Three joints of a palletizing arm turn on the same pin, which is held at one end and carries a roller bearing at the other. Fitters put it in and take it out on site.

- The holding piece has a Ø44 bore, 30 mm long. Round its outer mouth are six M5 threads on a Ø57 circle, at two of the joints in a round recess of Ø72. Take this mouth as zero.
- The bearing has a bore of 35 mm and is 28 wide. Its outer ring is pressed into the joint's other piece. Its inner ring begins at 48, or at 49 in one joint, and must not creep toward the mouth.
- At two of the joints a cap presses on the ring's far side, held to the pin by four M5 on a Ø22 circle.
- Load on the bearing: 19 kN at peak, across the pin, in changing directions.
- The pin itself doesn't turn. It must go in by hand, without a press.
- 300 a year.

Held at one end, the pin is a short cantilever, and bending settles its diameters. The bearing's middle lies 32 mm beyond the bore, or 33 where the ring begins at 49: 19 kN × 33 = 627 Nm, or 75 MPa in the Ø44 shank. At the step down to Ø35 the lever is then 15 mm and the stress 68 MPa. That suits 42CrMo4, turned from both ends and ground on the shank.

Both diameters are 0.02 mm under size, so the pin slides in by hand. A Ø70 × 6 flange with six Ø5.5 holes then fixes it.

The step stands at 48 and stops the inner ring. In the joint without a cap the ring begins at 49: there the outer ring's press fit holds the bearing, and the step only catches it after 1 mm. The end stops at 75.7, which at the other two joints is 0.3 short of the ring's far side, so a cap clamps the ring and not the pin. Its four M5 threads leave about 4 mm of wall to the Ø35 seat.

CAD program (OpenSCAD, mm):

```openscad
// Rod pin.
// Slides in by hand and is screwed fast by its flange; its step bears on the bearing's inner ring.

$fn = 96;

LEAD = 0.5;  // lead-in chamfer of seats and spigots
SLIP = 0.02;
M = 5;
PITCH = 0.8;
CLEAR = 5.5;
HEAD_W = 60;
PIN_D = 35;
PIN_GRIP = 30;
PIN_PCD = 22;
PIN_SEAT = 44;
PIN_FLANGE = 70;
PIN_FLANGE_T = 6;
PIN_FLANGE_PCD = 57;
ROLLER_W = 28;

PIN_SHOULDER = PIN_GRIP + 2 + (HEAD_W - ROLLER_W) / 2;
PIN_L = PIN_SHOULDER + ROLLER_W - 0.3;

eps = 0.01;

module ring(count, pcd) {
    for (k = [0 : count - 1])
        rotate([0, 0, k * 360 / count])
            translate([pcd / 2, 0, 0])
                children();
}

// A blind thread from z = 0 down to -depth; its core hole goes three pitches on.
module tap(m, pitch, depth) {
    core = m - pitch;
    end = -depth - 3 * pitch;
    rotate_extrude()
        polygon([
            [0, eps], [m / 2, eps], [m / 2, -depth],
            [core / 2, -depth], [core / 2, end], [0, end - 0.3 * core]
        ]);
}

module pin_body() {
    flange_r = PIN_FLANGE / 2;
    seat_r = (PIN_SEAT - SLIP) / 2;
    pin_r = (PIN_D - SLIP) / 2;
    rotate_extrude($fn = 192)
        polygon([
            [0, -PIN_FLANGE_T],
            [flange_r - LEAD, -PIN_FLANGE_T], [flange_r, -PIN_FLANGE_T + LEAD],
            [flange_r, 0],
            [seat_r, 0],
            [seat_r, PIN_SHOULDER - LEAD], [seat_r - LEAD, PIN_SHOULDER],
            [pin_r, PIN_SHOULDER],
            [pin_r, PIN_L - 1], [pin_r - 1, PIN_L],
            [0, PIN_L]
        ]);
}

module rod_pin() {
    difference() {
        pin_body();
        ring(6, PIN_FLANGE_PCD)
            translate([0, 0, -PIN_FLANGE_T - eps])
                cylinder(d = CLEAR, h = PIN_FLANGE_T + 2 * eps);
        translate([0, 0, PIN_L])
            ring(4, PIN_PCD)
                tap(M, PITCH, 16);
    }
}

rod_pin();
```
